- 800 a year, for the two rear pivots of a prosthetic knee.
- Carries a swinging link between two ears and turns with that link.
- Datum: the middle of the link.
- Link: aluminium, eye 9.97 mm, 14.2 mm long. The pin must not creep or fret in it, but a small press must be able to push it out.
- Ears: one needle bearing each, without inner ring, bore 10 mm, from 9.2 to 19.2 mm either side of the datum.
- Closed caps outside the bearings leave 42 mm between their inner faces.
- Pull on the link 8.4 kN when kneeling, three times that once in test.
- Packed in grease; every gram counts.

The pin is shaft and bearing race in one, so it needs a hard, smooth surface over its whole length. A plain cylinder of 100Cr6, hardened through and ground, gives that with no steps to cut.

At 9.99 mm it runs in the needles and sits 0.02 mm tight in the link's eye. One diameter throughout means it can be pressed in or out from either side, through a bearing.

It is 40 mm long. Each end passes its bearing by 0.8 mm and stays 1 mm short of the cap, and 0.4 mm chamfers lead it in.

A 5 mm bore takes out a quarter of the weight and little strength. With the pull spread along the eye, kneeling bends the middle with 45 N m on 92 mm³, about 490 MPa. The test triples that to 1,460 MPa, which calls for a through-hardened steel.

The part in build123d (millimetres):

```python
"""Rear pin."""

from build123d import *

LEAD_IN = 0.4
NEEDLE_BORE = 10
PIN_LENGTH = 40
PIN_PLAY = 0.01
PIN_BORE = 5
PIN_D = NEEDLE_BORE - PIN_PLAY


def rims(part, *heights):
    """The largest circular edge at each height."""
    circles = part.edges().filter_by(GeomType.CIRCLE)
    return [circles.filter_by_position(Axis.Z, z - 1e-3, z + 1e-3).sort_by(SortBy.RADIUS)[-1] for z in heights]


with BuildPart() as pin:
    Cylinder(PIN_D / 2, PIN_LENGTH)
    chamfer(rims(pin, -PIN_LENGTH / 2, PIN_LENGTH / 2), LEAD_IN)
    Hole(PIN_BORE / 2)

result = pin.part
```
